- Holds a lidar's metal backplate upright on the roof of a mapping tower.
- Datum: middle of the roof's top; y to the rear, z up, in mm.
- Two M5 screws come up through the roof at y −6 and 48, and reach z 9. Round each, a steel sleeve of 8 outside diameter ends flush with the roof's top and bears on the head of the screw's insert, so that the screw doesn't squeeze the plastic roof.
- The backplate is 6.35 thick, with its front face at y 43. Its 20 wide tongue reaches down to z 15 and has M4 threads at z 26 and 44, reached from behind. Above z 53 it widens to a disc.
- The lidar lies in front of it, with its axis at z 96. Its foot, 36 in radius, reaches from y 43 to 35; a flange of 44 radius follows from y 35 to 33. The rest of its underside lies within a radius of 42.
- A low roof may push the lidar's upper edge (z 138) back with 150 N.
- Sun, rain, and warmth from the lidar. Twelve a year.

The push tips the lidar backward: 150 × 138 = 20.7 N m at the roof. With the base running back to y 59, the front screw is 65 mm from the heel and sees about 310 N. That is why the base is 80 mm long.

ASA stands sun and warmth, and twelve a year suit filament printing. It is printed solid, 30 mm wide, standing on its base. Headed brass inserts go in from below, through cones that need no support.

The tongue is bedded in epoxy in a pocket down to z 15. A cheek behind it rises to z 60 and takes 150 × 123 / 45 = 410 N at its top. The cheek's free upper 10 mm is 9.65 mm thick and sees about 9 MPa across the layers, so it should be tested.

In front, the top slopes up to a small gusset that stays 1 mm clear of the lidar.

The part in build123d (millimetres):

```python
"""Pedestal. Stands in the roof's coordinates. The backplate's tongue is bedded in its pocket in epoxy, which leaves it no play."""

from build123d import *

THICK = 6.35
CLEAR = {2: 2.4, 2.5: 2.9, 3: 3.4, 4: 4.5, 5: 5.5, 6: 6.6}
INSERT_L = 8  # brass heat-set inserts, 1 mm over their thread
INSERT_HEAD_D, INSERT_HEAD_T = {4: 7, 5: 8}, 1  # those that a sleeve bears on have a head
PRINT_PLAY = 0.5
LIDAR_Y, LIDAR_Z = 43, 96  # the lidar's mounting face and axis, from the middle of the roof
TONGUE_W = 20
TONGUE_Z = 15
TONGUE_HOLES = [(0, -LIDAR_Z + z) for z in (26, 44)]
PEDESTAL_W, PEDESTAL_FRONT, PEDESTAL_REAR, PEDESTAL_LOW, PEDESTAL_RISE, PEDESTAL_CHEEK = 30, -21, 59, 43, 50, 60
PEDESTAL_SCREW_Y, GUSSET_FOOT, GUSSET_TOP, GUSSET_LAND = (-6, 48), (33, 47), 59, 1.5  # a gusset rises to the backplate, clear of the lidar's flange
DOWN = (Align.CENTER, Align.CENTER, Align.MAX)
FLIP = Rot(180, 0, 0)


def at(origin, up, x=None):
    """The place whose z axis points along up."""
    return Plane(origin, x_dir=x, z_dir=up).location


def bore(diameter, depth):
    """A blind hole below each of the places at hand."""
    Cylinder(diameter / 2, depth, align=DOWN, mode=Mode.SUBTRACT)


def headed_insert_hole(size):
    """A cone leads the insert in, prints without support, and takes the melt."""
    head = INSERT_HEAD_D[size]
    bore(head, INSERT_HEAD_T)
    with Locations((0, 0, -INSERT_HEAD_T)):
        Cone((size + 1) / 2, head / 2, (head - size - 1) / 2, align=DOWN, mode=Mode.SUBTRACT)
    bore(size + 1, INSERT_HEAD_T + INSERT_L + 2)


slot, gusset = LIDAR_Y + THICK, LIDAR_Y - PRINT_PLAY
with BuildPart() as pedestal:
    with BuildSketch(Plane.YZ):
        Polygon((PEDESTAL_FRONT, 0), (PEDESTAL_REAR, 0), (PEDESTAL_REAR, PEDESTAL_CHEEK), (slot, PEDESTAL_CHEEK),
                (slot, PEDESTAL_RISE), (gusset, PEDESTAL_RISE), (gusset, GUSSET_TOP), (gusset - GUSSET_LAND, GUSSET_TOP), GUSSET_FOOT, (PEDESTAL_FRONT, PEDESTAL_LOW), align=None)
    extrude(amount=PEDESTAL_W / 2, both=True)
    fillet([e for e in pedestal.edges().filter_by(Axis.Z) if e.bounding_box().min.Z < 1], 2)
    with Locations((0, slot, TONGUE_Z)):
        Box(TONGUE_W + 2 * PRINT_PLAY, THICK + PRINT_PLAY, PEDESTAL_RISE - TONGUE_Z, align=(Align.CENTER, Align.MAX, Align.MIN), mode=Mode.SUBTRACT)
    with Locations(*[Pos(0, y) * FLIP for y in PEDESTAL_SCREW_Y]):
        headed_insert_hole(5)
    with Locations(*[at((x, PEDESTAL_REAR, LIDAR_Z + z), (0, 1, 0)) for x, z in TONGUE_HOLES]):
        bore(CLEAR[4], PEDESTAL_REAR - slot)

result = pedestal.part
```
